- Closes the magnetic circuit behind the magnets of a drone's outrunner motor and holds them to the rotor.
- Datum: the downward shoulder of the rotor's bell, 87 mm across. Below it the bell has a register 84.4 mm in diameter and 2 mm long.
- 42 magnets stand on a circle 84.4 mm across their backs, from 2 to 17 mm below the datum.
- The fixed base, 87 mm across, begins 20 mm below the datum. At least 1.5 mm must stay open there for cooling air and rain to leave.
- Speed up to 3,200 rpm. The magnets weigh 36 g together.
- Wet air. It turns, so it must run true.
- 160 a year.

Only a magnetic metal does this job, so I turn the ring from mild steel and paint it against rust.

The wall follows from flux, not from strength. A pole pitch is about 6.2 mm, and half of each pole's flux goes each way round. With a mean field of some 0.6 T the steel sees 0.6 × 3.1 / 1.25 = 1.5 T in a 1.25 mm wall, just short of saturation. That is an estimate to test on the first motor. The magnets' pull at full speed, about 170 N spread around the ring, adds only about 1 MPa.

The bore is 84.5 mm, which leaves 0.05 mm for glue on the register and behind the magnets. The outside is 87 mm, flush with bell and base. At 18 mm long it covers the register and the magnets with 1 mm to spare, and leaves a 2 mm slit above the base.

The part in CadQuery (millimetres):

```python
"""Flux ring. Its top, at z = 53, meets the datum, the bell's shoulder; z points up."""

import cadquery as cq

BASE_TOP = 33
AIR_SLIT = 2
FLUX_RING = [(42.25, BASE_TOP + AIR_SLIT), (43.5, BASE_TOP + AIR_SLIT), (43.5, 53), (42.25, 53)]

result = cq.Workplane("XZ").polyline(FLUX_RING).close().revolve(360, (0, 0), (0, 1))
```
